A clockwork bath toy floods when it swims. This piece lifts its tail and the motor above it, and should use what room there is. Millimetres, x toward the head, z up from the body's seam:
- Shell inside: half an egg, x −21 to 26.9, 41.8 wide, 19.5 deep. A 2.5 drain through it at (−3, 0) must stay open.
- Two hip posts at (−10, ±8), 5.6 across. From each, a 0.9 rib runs to the tail wall, 8.7° outward. Leg hubs turn above z −2.4.
- Screw wells at (−6, ±17.1), 6.8 across.
- Motor: plate underside at z −7.4; drum 20 across about (9, 0), down to z −13; support post at (3.3, 9.9), 4.2 across. Under the drum the shell has a shaft boss, 5.2 across at (9, 0), top at z −13.15.
- A free-standing post, 2.2 across, at (−3, −9), top at z −7.55, may hold the piece.
- It goes in from above before the motor, and stays in warm, soapy water; 300,000 a year.

Lift here is just volume of something light that doesn't soak, so the piece is closed-cell expanded polystyrene, moulded to the room that is left in the tail. It stops at x 5.8, short of the shaft boss, and leaves a pocket of about 0.3 cm³ empty outside each hip rib. That is room the float should use: its plan must be widened into both pockets, clear of the ribs and no higher than z −3.1, for about 0.6 cm³ more foam right in the tail. Its underside follows the shell with a 0.5 mm gap, through which water reaches the drain. Push the float down only until the 2.2 mm post stands 0.55 mm out of its top; any further, and the foam can cover the drain. Nothing in the part stops it at that depth, so its underside must get a groove, 3 mm wide and 2 mm deep, from just behind the drain to the float's front end. Even with the foam hard on the shell, that leaves 6 mm² open, more than the drain's own 4.9.

The top is stepped. Under the motor's plate it ends at z −8.1, with a round bay for the drum that keeps 0.7 mm below it. Behind x = −7.2 a tongue between the hip posts rises to z −3.1, 0.7 under the leg hubs, and puts lift right in the tail.

Round hollows clear the hip posts, the screw wells and the motor's post. The one tight fit is a 1.7 mm hole on the 2.2 mm post: 0.5 mm of squeeze holds the float without glue. All these openings run straight up and down with draft, so the foam leaves its mould and drops into the shell the same way.

CAD program (FreeCAD, mm):

```python
"""Tail float. Closed-cell foam under the motor, whose weight it carries, with a tongue between the hip posts. It is pushed onto the motor's rest post."""

import FreeCAD as App
import Part
from FreeCAD import Vector
from math import cos, radians, sin, tan

DRAFT = 1
CORE_DRAFT = 0.6
TORSO = ((-22.5, 0), (-19.6, 11.9), (-11.4, 20.2), (-1.9, 22.4), (7.6, 21.1), (18, 16.5), (26.1, 8.5), (28.4, 0))
BACK_H = 21  # depth of the torso's back
SKIN_LEAN = 0.03  # the domes' axes lie this share of their height past the seam, for draft
TORSO_SCREWS = ((-6, 17.1), (-6, -17.1))
WELL_D = 4.9
WELL_WALL = 0.95
ARBOR_AT = (9, 0)
PLAY = 0.2
FOAM_PRESS = 0.5
CASE_Z = -13
FLOOR_T = 1.2
CHAMBER_H = 4.4
DRUM_R = 10
EAR_FROM_ARBOR = 11.4
EAR_TURNS = (120, -60)
EAR_D = 4.2
REST_AT = (-3, -9)
REST_D = 2.2
HIP_AT = (-10, 8)
HUB_Z = -2.4
POST_RIB_L = 5.6
FLOAT_ROOM = 0.7
BAY_DRAFT = 3.5
TAIL_FLOAT_INSET, TAIL_FLOAT_STEP = 2, -7.2
TAIL_FLOAT = ((5.8, 9.9), (3.3, 9.9), (3.3, 22), (-7.2, 22), (-7.2, 7.4), (-24, 8.8), (-24, -8.8), (-7.2, -7.4), (-7.2, -22), (5.8, -22))  # its plan


def polar(r, angle, about=(0, 0)):
    return about[0] + r * cos(radians(angle)), about[1] + r * sin(radians(angle))


def other_side(p):
    return p[0], -p[1]


CHAMBER_Z = CASE_Z + FLOOR_T
DECK_Z = CHAMBER_Z + CHAMBER_H
EARS = tuple(polar(EAR_FROM_ARBOR, turn, ARBOR_AT) for turn in EAR_TURNS)
HIPS = HIP_AT, other_side(HIP_AT)
FAR = 30  # past any skin


def peg(d, z0, z1, at, draft):
    """A round pin or hole, d across at z0, that widens toward z1 by its draft."""
    grow = abs(z1 - z0) * tan(radians(draft))
    return Part.makeCone(d / 2, d / 2 + grow, abs(z1 - z0), Vector(*at, z0), Vector(0, 0, z1 - z0))


def block(plan, z0, z1, draft):
    """A straight-sided block over a counterclockwise plan at z0, that narrows toward z1 by its draft."""
    inset = abs(z1 - z0) * tan(radians(draft))
    low = [Vector(x, y, z0) for x, y in plan]
    high = []
    for a, b, c in zip(low[-1:] + low[:-1], low, low[1:] + low[:1]):
        u, v = (b - a).normalize(), (c - b).normalize()
        high.append(b + (v - u) * (inset / u.cross(v).z) + Vector(0, 0, z1 - z0))
    return Part.makeLoft([Part.makePolygon(p + p[:1]) for p in (low, high)], True, True)


def spline(points, start, end):
    """A cubic spline through the points, with these derivatives at its ends over the chord length."""
    knots = [0.0]
    for a, b in zip(points, points[1:]):
        knots.append(knots[-1] + (b - a).Length)
    mults = [4] + [1] * (len(points) - 2) + [4]
    poles = [points[0], points[0] + start * (knots[1] / 3)]
    poles += points[1:-1]
    poles += [points[-1] - end * ((knots[-1] - knots[-2]) / 3), points[-1]]
    curve = Part.BSplineCurve()
    # move the inner poles until the curve meets the points
    for _ in range(200):
        curve.buildFromPolesMultsKnots(poles, mults, knots, False, 3)
        misses = [points[i] - curve.value(knots[i]) for i in range(1, len(points) - 1)]
        for i, miss in enumerate(misses):
            poles[i + 2] = poles[i + 2] + miss
    return curve


def egg(plan, inset):
    """The left half of the torso's or head's outline, drawn in by inset."""
    x0, x1, half = plan[0][0], plan[-1][0], max(y for _, y in plan)
    points = [Vector(x + inset * (x0 + x1 - 2 * x) / (x1 - x0), y * (1 - inset / half), 0) for x, y in plan]
    curve = spline(points, Vector(0, 1, 0), Vector(0, -1, 0))
    return Part.Face(Part.Wire([curve.toShape(), Part.makeLine(points[-1], points[0])]))


def dome(plan, height, inset=0):
    """Half an egg over the plan, inset under the skin, its axis sunk past the seam."""
    sunk = SKIN_LEAN * height
    half_egg = egg(plan, inset).revolve(Vector(0, 0, 0), Vector(1, 0, 0), 180)
    stretch = App.Matrix()
    stretch.scale(Vector(1, 1, (height - inset + sunk) / (max(y for _, y in plan) - inset)))
    stretch.move(Vector(0, 0, -sunk))
    return half_egg.transformGeometry(stretch)


def tail_float_top():
    """What lies over the tail float: the legs, the motor's partition and its drum."""
    legs = Part.makeBox(6 * FAR, 6 * FAR, FAR, Vector(-3 * FAR, -3 * FAR, HUB_Z - FLOAT_ROOM))
    x0, x1 = TAIL_FLOAT_STEP, TAIL_FLOAT_STEP + 2 * FAR
    z = DECK_Z - FLOAT_ROOM
    partition = block(((x0, -FAR), (x1, -FAR), (x1, FAR), (x0, FAR)), z, z + FAR, -BAY_DRAFT)
    drum = peg(2 * (DRUM_R + 2 * PLAY), CASE_Z - FLOAT_ROOM, 0, ARBOR_AT, BAY_DRAFT)
    return legs.fuse(partition).fuse(drum).removeSplitter()


part = dome(TORSO, BACK_H, TAIL_FLOAT_INSET).mirror(Vector(0, 0, 0), Vector(0, 0, 1))
part = part.common(block(TAIL_FLOAT, HUB_Z, HUB_Z - BACK_H, DRAFT))
part = part.cut(tail_float_top())

holes = [peg(POST_RIB_L + FLOAT_ROOM, 0, -FAR, at, DRAFT) for at in HIPS]
holes += [peg(WELL_D + 2 * WELL_WALL + PLAY, 0, -FAR, at, DRAFT) for at in TORSO_SCREWS]
holes.append(peg(EAR_D + FLOAT_ROOM, 0, -FAR, EARS[0], DRAFT))
holes.append(peg(REST_D - FOAM_PRESS, DECK_Z, -FAR, REST_AT, CORE_DRAFT))
for hole in holes:
    part = part.cut(hole)

result = part.removeSplitter()
Part.show(result)
```
